Inside the first segment of a robot finger, a crank takes the drive link's pull and turns the segment. The hand has four, which makes 8,000 a year. Coordinates are from the knuckle axis with the finger upright: y toward its back, z toward its tip.
- Knuckle pin: 2.48 mm shank, at (0, 0), shared with the segment.
- Drive link's pin: 2.48 mm shank, at (-8.2, 8.1). The link is 5 mm wide and pulls with 100 N at stall, on an arm of up to 11.4 mm.
- A coupler 2.28 mm thick passes along the middle.
- The segment's back wall has its inner face at y 7.9. An M2 screw comes through it at z 19.5 and reaches 3 mm in.
- The crank works between fixed cheeks 8.6 mm apart. A fixed block of 2.5 mm radius stands between them at (-5.4, -1.7) and must stay clear as the finger turns from 4.5° to 89.5°.

The link and the coupler both need the middle, so the crank is a channel: two 1.6 mm cheeks, 5.2 mm apart, joined by a 3.2 mm spine along the segment's back wall. Over the cheeks it is 8.4 mm wide, with 0.1 mm to spare on each side.

The pull tries to lift the spine off the wall. The screw then takes 100 × 11.4 / 19.5 = 58 N, about 28 MPa in an M2. The spine gives it 3 mm of thread.

At the fist the fixed block comes to lie between the crank's two bores, so a notch of 3.4 mm radius there leaves it 0.9 mm of air. On its way there, at about 71°, the block passes the notch's outer corner, beside the link's pin, with only 0.13 mm, so that corner must be free of burrs. What remains round each bore has a 2.6 mm radius, cut to 2.3 mm where the notch comes nearest to the knuckle pin. With so little section I choose 7075-T6, milled and anodised. The outline and both bores are made from one side, which keeps the pins parallel, and then the channel is cut. At (-5.8, 7.1) the round of the link's pin meets the short edge beside the notch. No mill can cut a sharp inside corner there, so it has a 1 mm radius, which suits a 2 mm cutter. The radius takes 0.86 mm of the edge's 1 mm, and the block passes it with 0.25 mm. A slanted slot also goes through both cheeks.

The part in FreeCAD (millimetres):

```python
"""Finger crank."""

import math
import FreeCAD as App
import Part
from FreeCAD import Vector

BORE = 2.5
LEAD_IN = 0.3
OPEN = 4.5
TRAVEL = 85
CRANK_PIN = Vector(0, -8.2, 8.1)
ANCHOR = Vector(0, -5.4, -1.7)
BACK_IN = 7.9
CRANK_HALF, CRANK_IN, CRANK_SPINE, CRANK_TOP, CRANK_SCREW_Z = 4.2, 2.6, 4.7, 24, 19.5
CRANK_HUB, ANCHOR_WAY = 2.6, 3.4  # radii round the crank's two bores, and of its notch for the fixed block
CORNER_R = 1  # the inside corner between the link pin's round and the notch, for a 2 mm cutter
CRANK_SLOT, CRANK_SLOT_R = [Vector(0, -5.3, 14.5), Vector(0, -3.6, 19.8)], 1.25  # through both cheeks
ORIGIN = Vector(0, 0, 0)


def turned(point, angle):
    return App.Rotation(Vector(1, 0, 0), angle).multVec(point)


def line(a, b):
    return Part.LineSegment(a, b).toShape()


def arc(a, middle, b):
    return Part.Arc(a, middle, b).toShape()


def plate(edges):
    """A profile in y and z, extruded to both sides."""
    face = Part.Face(Part.Wire(edges))
    face.translate(Vector(-CRANK_HALF, 0, 0))
    return face.extrude(Vector(2 * CRANK_HALF, 0, 0))


def lever(a, b, radius):
    """Two round ends and the web between them."""
    way = (b - a).normalize() * radius
    left = turned(way, 90)
    return plate([
        arc(a + left, a - way, a - left),
        line(a - left, b - left),
        arc(b - left, b + way, b + left),
        line(b + left, a + left),
    ])


def across(point, d, x0=-10, x1=10):
    return Part.makeCylinder(d / 2, x1 - x0, Vector(x0, point.y, point.z), Vector(1, 0, 0))


def lead_in(d, start, way):
    """A chamfer by which a pin finds its bore."""
    return Part.makeCone(d / 2 + LEAD_IN, 0, d / 2 + LEAD_IN, start, way)


fist = turned(ANCHOR, -OPEN - TRAVEL)

# the round top corner, and the tangent from it to the link pin's round
top_r = 2
top = Vector(0, -3.5, CRANK_TOP - top_r)
up = Vector(0, 0, 1)
web = top - CRANK_PIN
angle = math.degrees(math.acos((CRANK_HUB - top_r) / web.Length))
web.normalize()
left = turned(web, angle)

# the inside corner between the link pin's round and the notch
way = (fist - CRANK_PIN).normalize()
corner = CRANK_PIN + way * CRANK_HUB
corner_end = CRANK_PIN + way * math.sqrt((CRANK_HUB + CORNER_R) ** 2 - CORNER_R ** 2)
corner_centre = corner_end + turned(way, -90) * CORNER_R
corner_start = CRANK_PIN + (corner_centre - CRANK_PIN).normalize() * CRANK_HUB
corner_middle = corner_centre + (corner - corner_centre).normalize() * CORNER_R

profile = Part.makePolygon([
    corner_end,
    fist,
    ORIGIN,
    Vector(0, 2.4, -0.95),
    Vector(0, BACK_IN, 13),
    Vector(0, BACK_IN, CRANK_TOP),
    top + up * top_r,
]).Edges
profile += [
    arc(top + up * top_r, top + (up + left).normalize() * top_r, top + left * top_r),
    line(top + left * top_r, CRANK_PIN + left * CRANK_HUB),
    arc(CRANK_PIN + left * CRANK_HUB, CRANK_PIN - web * CRANK_HUB, corner_start),
    arc(corner_start, corner_middle, corner_end),
]

crank = plate(profile).fuse(across(ORIGIN, 2 * CRANK_HUB, -CRANK_HALF, CRANK_HALF)).removeSplitter()
crank = crank.cut(across(fist, 2 * ANCHOR_WAY))
crank = crank.cut(lever(CRANK_SLOT[0], CRANK_SLOT[1], CRANK_SLOT_R))
crank = crank.cut(Part.makeBox(2 * CRANK_IN, CRANK_SPINE + 15, 60, Vector(-CRANK_IN, -15, -30)))

# Reamed through both cheeks.
for point in (ORIGIN, CRANK_PIN):
    crank = crank.cut(across(point, BORE))
crank = crank.cut(lead_in(BORE, Vector(CRANK_HALF, 0, 0), Vector(-1, 0, 0)))
crank = crank.cut(Part.makeCylinder(1, 4, Vector(0, BACK_IN, CRANK_SCREW_Z), Vector(0, -1, 0)))

result = crank.removeSplitter()
Part.show(result)
```
